This toy walks on two bars that come through its soles in turn. Design the bar; the same one serves left and right, 100,000 a year.

Heights are from the crankshaft's axis. A 2 mm crank pin with a throw of 1.2 mm drives the bar, which has 1.0 mm of room along the pin. A fixed 1.5 mm rod at +25 mm steers it. At +12 mm the winding key, sweeping a 5 mm circle, passes through the bar's plane. The underside of a fixed wire is at +32.6 mm.

Below, the bar passes slots of 13 × 1.6 mm at -7 mm, 14 × 1.2 mm at -48 mm and 14 × 2 mm at -54.6 mm, all long fore and aft. The ground is at -55 mm. The tip must reach 1.2 mm below it at the lowest, moving backward.

If the toy is held while fully wound, the crank pushes with 3.5 N. Dry indoor use.

Crank, guide and tip in one flat piece: a blank of 0.8 mm DC01, zinc plated, with holes and outline cut at one stroke. It has 0.1 mm of play on each side along the pin, and 0.2 mm in the narrowest slot, which keeps it upright.

The bar is 55 mm long from crank hole to tip, so at mid-stroke it just touches the ground and at the bottom stands 1.2 mm out. It swings about the rod, which gives the tip 1.2 × 80/25 = 3.8 mm each way. The peg is 3 mm wide, so it needs 10.7 mm of the 14 mm slot. Its end is round.

The guide slot is 5.6 mm long for a rod that travels 1.2 mm each way in it. Round the key is a window of 7.8 × 9.4 mm with a 2 mm rim; it stays about 0.8 mm clear.

As a pin-ended strut, 3 × 0.8 mm over 55 mm buckles at about 86 N, far above 3.5 N.

The model, in CadQuery:

```python
"""Walking bar. About its crank hole: a peg below, a window round the key above, and a slot for the guide rod."""

import cadquery as cq

ARBOR_Z = 67
PIVOT_D = 1.5
PIVOT_PLAY = 0.1
CRANK_DROP = 12
GUIDE_RISE = 25
PIN_D = 2
BAR_T = 0.8
BAR_W = 5
PEG_W = 3
BAR_L = ARBOR_Z - CRANK_DROP
BAR_WINDOW, BAR_RIM, BAR_SLOT = (7.8, 9.4), 2, 5.6

peg, hole = PEG_W / 2 - BAR_L, PIVOT_D + PIVOT_PLAY
top = GUIDE_RISE + (BAR_SLOT - hole) / 2

back = cq.Workplane("XY", origin=(0, 0, -BAR_T / 2))
bar = (
    back.moveTo(-PEG_W / 2, peg)
    .threePointArc((0, -BAR_L), (PEG_W / 2, peg))
    .lineTo(BAR_W / 2, 0)
    .lineTo(BAR_W / 2, top)
    .threePointArc((0, top + BAR_W / 2), (-BAR_W / 2, top))
    .lineTo(-BAR_W / 2, 0)
    .close()
    .extrude(BAR_T)
)
rim = (
    back.pushPoints([(0, CRANK_DROP)])
    .slot2D(BAR_WINDOW[1] + 2 * BAR_RIM, BAR_WINDOW[0] + 2 * BAR_RIM, 90)
    .extrude(BAR_T)
)
bar = (
    bar.union(rim)
    .edges("|Z")
    .filter(lambda e: abs(abs(e.Center().x) - BAR_W / 2) < 0.01 and 1 < e.Center().y < top - 1)
    .fillet(BAR_RIM)
)

window = back.pushPoints([(0, CRANK_DROP)]).slot2D(BAR_WINDOW[1], BAR_WINDOW[0], 90).extrude(BAR_T)
guide = back.pushPoints([(0, GUIDE_RISE)]).slot2D(BAR_SLOT, hole, 90).extrude(BAR_T)
crank = back.circle((PIN_D + PIVOT_PLAY) / 2).extrude(BAR_T)

result = bar.cut(window).cut(guide).cut(crank)
```
